Each aiming axis of a water monitor is turned by a stainless worm. We need the wheel that it drives. Heights run along the joint's axis.

1. Worm: single start, right-hand, module 1.5, lead angle 4.4°, 20° pressure angle. Its axis crosses at height 47, 55 from the joint's axis. One worm turn must move the joint 6°.
2. The wheel sits on a stainless spigot: seat of 77.96 diameter from height 39 to 64, with a shoulder of 89.5 diameter at 39. The spigot's wall is 7 thick and may be drilled 3 deep.
3. It slides on from above, over a fitted O-ring 76 across.
4. A housing turns round it: bore 94, stepping in to 78 at height 65.
5. Torque: 43 N m rated, 82 N m peak, both ways.
6. It must be replaceable with hand tools.
7. Greased, slow running. Our gear cutter feeds only along the blank's axis.
8. Quantity: 600 a year.

Six degrees a turn means 60 teeth. Phosphor bronze runs well against a stainless worm and wears first, which is right for the piece that can be changed.

The blank is turned, then hobbed straight across at a 4.4° helix, right-hand like the worm, since the cutter can't feed inward to make a throat. The worm beds its own track into the teeth. The rim is 16 wide, centred on the worm, and 93.3 over the tips, so it clears the housing by 0.37. The teeth are thinned by 0.075 for play.

The 78 bore passes the O-ring and centres on the seat, with a chamfer to start it. Beyond the teeth a hub of 86 diameter runs to height 64. It has six radial M6 holes for dog-point screws that enter the spigot. At peak each dog carries 82 / 0.039 / 6 = 350 N, or 28 MPa on its 4 mm diameter. The screws undo, so the wheel comes off without a press.

CAD program (CadQuery, mm):

```python
"""Worm wheel."""

import math
import cadquery as cq


def polar(r, angle):
    return (r * math.cos(math.radians(angle)), r * math.sin(math.radians(angle)))


NARROW_BORE = 78
WORM_Z = 47
MODULE, WHEEL_TEETH, HELIX, BACKLASH = 1.5, 60, 4.4, 0.075  # 60 : 1, self-locking; centre distance, play and run-out take up to 0.07
WHEEL_Z0, WHEEL_Z1, HUB_Z1, HUB_D, DOG_Z = WORM_Z - 8, WORM_Z + 8, 64, 86, 59.5
WHEEL_R = MODULE * WHEEL_TEETH / math.cos(math.radians(HELIX)) / 2
DOG_M = 6
DOG_ANGLES = range(0, 360, 60)
WHEEL_IN = [(NARROW_BORE / 2 + 0.8, WHEEL_Z0), (NARROW_BORE / 2, WHEEL_Z0 + 0.8), (NARROW_BORE / 2, HUB_Z1)]


def involute(module, teeth, backlash, helix=0, turn=0, z=0):
    """Involute teeth of 20 degrees, with a tooth on +x."""
    pitch = module * teeth / math.cos(math.radians(helix)) / 2
    pressure = math.atan(math.tan(math.radians(20)) / math.cos(math.radians(helix)))
    base, root, tip = pitch * math.cos(pressure), pitch - 1.25 * module, pitch + module
    roll = lambda r: math.tan(math.acos(min(base / r, 1))) - math.acos(min(base / r, 1))
    half = lambda r: math.degrees(math.pi / 2 / teeth - backlash / 2 / pitch + roll(pitch) - roll(r))
    outline = cq.Workplane("XY", origin=(0, 0, z)).moveTo(*polar(root, turn - half(root)))
    for k in range(teeth):
        middle = turn + 360 / teeth * k
        if k:
            outline = outline.lineTo(*polar(root, middle - half(root)))
        outline = (
            outline.threePointArc(polar(pitch, middle - half(pitch)), polar(tip, middle - half(tip)))
            .lineTo(*polar(tip, middle + half(tip)))
            .threePointArc(polar(pitch, middle + half(pitch)), polar(root, middle + half(root)))
        )
    return outline.close().val()


twist = math.degrees((WHEEL_Z1 - WORM_Z) * math.tan(math.radians(HELIX)) / WHEEL_R)
teeth = cq.Solid.makeLoft(
    [involute(MODULE, WHEEL_TEETH, BACKLASH, HELIX, way * twist, z) for way, z in ((-1, WHEEL_Z0), (1, WHEEL_Z1))],
    True,
)
hub = (
    cq.Workplane("XY", origin=(0, 0, WHEEL_Z1))
    .circle(HUB_D / 2)
    .extrude(HUB_Z1 - WHEEL_Z1)
    .faces(">Z")
    .edges()
    .chamfer(0.5)
)
bore = (
    cq.Workplane("XZ")
    .polyline([(0, WHEEL_Z0), *WHEEL_IN, (0, HUB_Z1)])
    .close()
    .revolve(360, (0, 0, 0), (0, 1, 0))
)
wheel = cq.Workplane(obj=teeth).union(hub).cut(bore)

dog = cq.Workplane("YZ", origin=(0, 0, DOG_Z)).circle(DOG_M / 2).extrude(HUB_D / 2 + 1)
for angle in DOG_ANGLES:
    wheel = wheel.cut(dog.rotate((0, 0, 0), (0, 0, 1), angle))

result = wheel
```
